This cover closes the compartment for four AA cells under a toy's hand controller. It must open only with a screwdriver, and the screw must stay with it.

Datum: centre of the opening, on the controller's outer face; z points inward, mm.
- Opening 60.6 x 56.6 (x, y). Round it a recess 1.5 deep, x −31.3 to 33.0, y ±29.3.
- At x −31.3 a slot runs under the shell to x −33.2, 10.6 wide, from z 1.4 to beyond z 3.
- Pocket: x 31.3 to 40.6, y ±3.9, 8.8 deep, with a screw pilot at x 35.2, y 0.
- Screw: 12 long, head 4.4 x 1.9; the last 5.5 is thread, 2.3 across, and the neck is 1.6.
- The cells, 92 g together, rest on the inner face at z 1.5.

Expect drops from a child's hands. 50,000 a year.

One screw is enough if the far end hooks in. A tab, 10 mm wide and 1.4 mm thick, reaches 1.3 mm under the shell. The plate is 62.2 x 58.2 mm, which leaves the recess long enough to slide the tab in and out. It fills the recess's 1.5 mm depth, so the face is flush and the cells rest where they should.

The ear at the other end keeps the screw. The head sits in a well 2 mm deep, on a 1 mm lip with a 1.9 mm hole. The 2.3 mm thread is driven through that lip once; after that the 1.6 mm neck turns freely in it. Undone, the 5.5 mm of thread draws back into a chamber 5.8 mm long, so nothing sticks out to hinder the slide.

ABS takes the one forced passage of the thread and gives a tough plate. It is injection moulded, parted on the inner face, but round the ear on the outer face, from which the ear narrows inward.

The model, in build123d:

```python
"""Cell cover. Held by a tab at one end and a captive screw at the other. The brief's datum lies at (0, 10.5, -27.2) here; z points inward in both."""

import math
from build123d import *

DRAFT = 1.0
DOOR_PLAY = 0.2
TX_FLOOR = -27.2
TX_CLEARANCE = 2.6
TX_HEAD_ROOM = 5
TX_BOSS_D = 4.8
AA_Y = 10.5
AA_BAY = (30.3, 28.3)
COVER_THICK, COVER_LAP, COVER_TAB, COVER_EAR_X, COVER_EAR_D = 1.5, 1, (10, 1.5), 35.2, 7.4
CAPTIVE_THREAD = 5.5
EAR_SEAT, EAR_LIP, EAR_LIP_D = 2, 1, 1.9
COVER_EAR = EAR_SEAT + EAR_LIP + CAPTIVE_THREAD + 0.3


def pin(d, start, end, draft=DRAFT, mode=Mode.ADD):
    """A pin or hole along z: d across at start, and narrower by its draft toward end."""
    small = d / 2 - abs(end - start) * math.tan(math.radians(draft))
    on_end = (Align.CENTER, Align.CENTER, Align.MIN)
    with Locations((0, 0, min(start, end))):
        if draft == 0:
            Cylinder(d / 2, abs(end - start), align=on_end, mode=mode)
        else:
            Cone(*((d / 2, small) if start < end else (small, d / 2)), abs(end - start), align=on_end, mode=mode)


def block(xs, ys, start, end, draft=DRAFT, radius=0, mode=Mode.ADD):
    """A rib, box or pocket along z: xs and ys are its edges at start, and it narrows by its draft toward end."""
    faces = []
    for z, less in ((start, 0), (end, abs(end - start) * math.tan(math.radians(draft)))):
        with BuildSketch(mode=Mode.PRIVATE) as plan:
            sizes = abs(xs[1] - xs[0]) - 2 * less, abs(ys[1] - ys[0]) - 2 * less
            RectangleRounded(*sizes, max(radius - less, 0.1)) if radius else Rectangle(*sizes)
        faces.append(plan.sketch_local.face().outer_wire().moved(Location((sum(xs) / 2, sum(ys) / 2, z))))
    add(Solid.make_loft(faces, ruled=True), mode=mode)


def cell_bay(more_x, more_y, start, end, draft=DRAFT, radius=0, mode=Mode.ADD):
    """The outline of the bay for four AA cells, wider by more_x and more_y."""
    x, y = AA_BAY[0] + more_x, AA_BAY[1] + more_y
    block((-x, x), (AA_Y - y, AA_Y + y), start, end, draft, radius, mode)


COVER_SEAT = TX_FLOOR + COVER_THICK
COVER_EDGE = -AA_BAY[0] - COVER_LAP

edge = COVER_EDGE + DOOR_PLAY
with BuildPart() as cover:
    cell_bay(COVER_LAP - DOOR_PLAY, COVER_LAP - DOOR_PLAY, TX_FLOOR, COVER_SEAT, 0, 1)
    block((edge - COVER_TAB[1], edge + 2.5), (AA_Y - COVER_TAB[0] / 2, AA_Y + COVER_TAB[0] / 2), COVER_SEAT, COVER_SEAT + 1.4, 0)
    block((-edge - 1, COVER_EAR_X), (AA_Y - COVER_EAR_D / 2 + 0.5, AA_Y + COVER_EAR_D / 2 - 0.5), TX_FLOOR, COVER_SEAT, 0)
    with Locations((COVER_EAR_X, AA_Y)):
        pin(COVER_EAR_D, TX_FLOOR, TX_FLOOR + EAR_SEAT + EAR_LIP + 0.2)
        pin(TX_BOSS_D + 0.2, TX_FLOOR + EAR_SEAT, TX_FLOOR + COVER_EAR, DRAFT / 2)
        pin(TX_HEAD_ROOM, TX_FLOOR, TX_FLOOR + EAR_SEAT, mode=Mode.SUBTRACT)
        pin(EAR_LIP_D, TX_FLOOR, TX_FLOOR + COVER_EAR, 0, Mode.SUBTRACT)
        pin(TX_CLEARANCE + 0.1, TX_FLOOR + COVER_EAR, TX_FLOOR + EAR_SEAT + EAR_LIP, DRAFT / 2, Mode.SUBTRACT)

result = cover.part
```
